Scrap trays lie in a row under a laser cutter and are emptied from the front. Pulling the first must bring the others along. Each tray carries one of these on its rear wall. Distances are rearward from that wall's outer face, heights from the tray's underside.

1. The tray's rear wall is 1.5 mm sheet, 55 high.
2. The next tray's front wall is also 1.5 mm sheet, and its near face is 10 behind. It has a hand hole 100 wide and 22 high, centred at height 32.
3. Under a hopper's mouth a tray's rear wall can rise only 6. With the trays pushed home it stands between two hoppers and can rise 14, up to the exhaust ducts. The trays must not part in either place, but must lift apart once out in front.
4. Pull: 100 N. Gritty, with warm slag.
5. 600 a year.

The hand hole is there already, so the coupling can be a plain hook that drops through it. I cut a strip 50 mm wide from 2 mm DC01 and fold it twice. A flange lies on the tray's rear wall for spot welds, a bridge goes through the hole 1 mm above its lower edge, and a tongue hangs down behind the next wall.

The tongue reaches 16 mm below the hole's edge, to a tip at height 5. Under a hopper's mouth a tray rises only 6, and a reach of 11 mm would do. Pushed home, though, a tray can rise 14: such a tongue would be 3 mm too short, and the trays could part there. With 16 mm they stay hooked in both places, with 2 mm in hand, and the tip still hangs 3.5 mm above the next tray's 1.5 mm floor. In front, a lift of 16 to 19 frees it. The hook is 19 mm high over bridge and tongue and passes the 22 mm hole with 3 mm to spare. Behind the wall it has 6.5 mm of slack, which makes hooking up by feel easy.

At worst 100 N acts at the tongue's tip, 40 mm below the flange's top: 4000 N mm on 33 mm³, or 120 MPa, below the 140 MPa at which the softest DC01 yields.

CAD program (build123d, mm):

```python
"""Tray hook. It hangs in the next tray's hand hole, so that the trays pull out as a train. Its tongue reaches 16 below the hole's edge, as a tray pushed home can rise 14: so they lift apart only in front of the hoppers."""

import math
from build123d import *

STOUT = 2
TRAY_HOOK, TRAY_HOOK_W = [(0, 45), (0, 22), (18, 22), (18, 5)], 50  # y from the tray's rear wall, z from its underside


def spot(axis, u, v, s):
    """The point s along an axis, with u and v on the other two in the order x, y, z."""
    return Vector({"x": (s, u, v), "y": (u, s, v), "z": (u, v, s)}[axis])


def about(size, middle=0):
    return middle - size / 2, middle + size / 2


def folded(axis, rows, t, span=None, radii=None, r=None):
    """Sheet folded along an axis. rows: (u, v) of one face's section, or (u, v, from, to) where the sheet's ends differ from span.
    The metal lies to the left of the rows, or to the right if t is negative. radii: inside radius by row; r, or one thickness, elsewhere."""
    rows = [(*row, *span) if len(row) == 2 else row for row in rows]
    points = [Vector(*row[:2]) for row in rows]
    lift = lambda p, s: spot(axis, p.X, p.Y, s)
    left = lambda way: Vector(-way.Y, way.X)
    ways = [(b - a).normalized() if (b - a).length > 1e-6 else None for a, b in zip(points, points[1:])]
    solids, leg, way = [], [], next(w for w in ways if w is not None)

    def close_leg():
        rim = [lift(p, a) for p, a, _ in leg] + [lift(p, b) for p, _, b in leg[::-1]]
        rim = [p for p, q in zip(rim, rim[1:] + rim[:1]) if (p - q).length > 1e-6]
        solids.append(Solid.extrude(Face(Wire.make_polygon(rim)), lift(left(way) * t, 0)))

    for k, (point, row, onward) in enumerate(zip(points, rows, [*ways, None])):
        turn = 0 if onward is None else math.atan2(way.cross(onward).Z, way.dot(onward))
        if abs(turn) < 1e-6:
            leg.append((point, *row[2:]))
            continue
        hand = math.copysign(1, turn)
        radius = (radii or {}).get(k, r or abs(t)) + (abs(t) if hand * t > 0 else 0)
        setback = radius * math.tan(abs(turn) / 2)
        start = point - way * setback
        leg.append((start, *row[2:]))
        close_leg()
        edge = Face(Wire.make_polygon([lift(start, row[2]), lift(start, row[3]), lift(start + left(way) * t, row[3]), lift(start + left(way) * t, row[2])]))
        pivot = Axis(lift(start + left(way) * hand * radius, 0), lift(way, 0).cross(lift(onward, 0)))
        solids.append(Solid.revolve(edge, math.degrees(abs(turn)), pivot))
        leg, way = [(point + onward * setback, *row[2:])], onward
    close_leg()
    return solids[0].fuse(*solids[1:]).clean() if solids[1:] else solids[0]


with BuildPart() as hook:
    add(folded("x", TRAY_HOOK, STOUT, about(TRAY_HOOK_W)))

result = hook.part
```
